A gantry column needs a foot that can be levelled on an uneven hall floor.

Datum: the column's axis; y points outward.
- Column: 200 mm square tube, welded on top at the origin.
- Two upright ribs, 10 mm thick, centred at x = ±105, run from y = -190 to 490 and are welded on.
- A strut, 76 mm wide, lands between y = 403 and 471.
- Four M24 levelling studs at x = ±172.5, y = -160 and 460, each with a nut under and over the plate.
- Load: 41 kN down, with a tipping moment of 25 kN m about x. The worst stud sees 35 kN.
- Stay over the floor plate: x = ±270, y = -270 to 570.
- Dusty hall.
- 120 a year.

The plate is held between four pairs of nuts, so it works in bending from each stud to the nearest rib. The lever is 172.5 - 110 = 62.5 mm. With 35 kN on a strip about 100 mm wide, 30 mm of thickness gives 2.19 kN m / 15,000 mm³ = 146 MPa. A 20 mm plate would reach 328 MPa, too near the yield of S355.

The outline is 400 x 700 mm, set 150 mm outward from the column so that it carries the strut and both stud rows. It leaves 40 mm from the studs to the ends and 27.5 mm to the sides, more than the nuts' 21 mm corner radius. The 26 mm holes give the M24 studs 2 mm of play for setting the column upright.

An 80 mm hole under the column keeps the tube from being sealed. The outline is laser-cut, with 12 mm corners, and the plate is painted after welding.

The model, in CadQuery:

```python
"""Base plate."""

import cadquery as cq

CORNER = 12  # radius of free plate corners
CLEAR = {4: 4.5, 6: 6.6, 8: 9, 10: 11, 12: 13.5, 16: 17.5, 20: 22, 24: 26}


def grid(a, b, x=0, y=0):
    """The corners of a rectangle a x b about (x, y)."""
    return [(x + i * a / 2, y + j * b / 2) for i in (-1, 1) for j in (-1, 1)]


BASE_PLATE = (400, 700, 30)
BASE_OUT = 150  # the plate's middle lies so far outward, to reach under the strut
STUD = (24, 170)
STUDS = grid(345, 620, y=BASE_OUT)
VENT = 80

plate = (
    cq.Workplane("XY")
    .box(*BASE_PLATE, centered=(True, True, False))
    .edges("|Z")
    .fillet(CORNER)
    .translate((0, BASE_OUT, 0))
)
plate = plate.cut(
    cq.Workplane("XY").pushPoints(STUDS).circle(CLEAR[STUD[0]] / 2).extrude(BASE_PLATE[2])
)
plate = plate.cut(cq.Workplane("XY").circle(VENT / 2).extrude(BASE_PLATE[2]))

result = plate
```
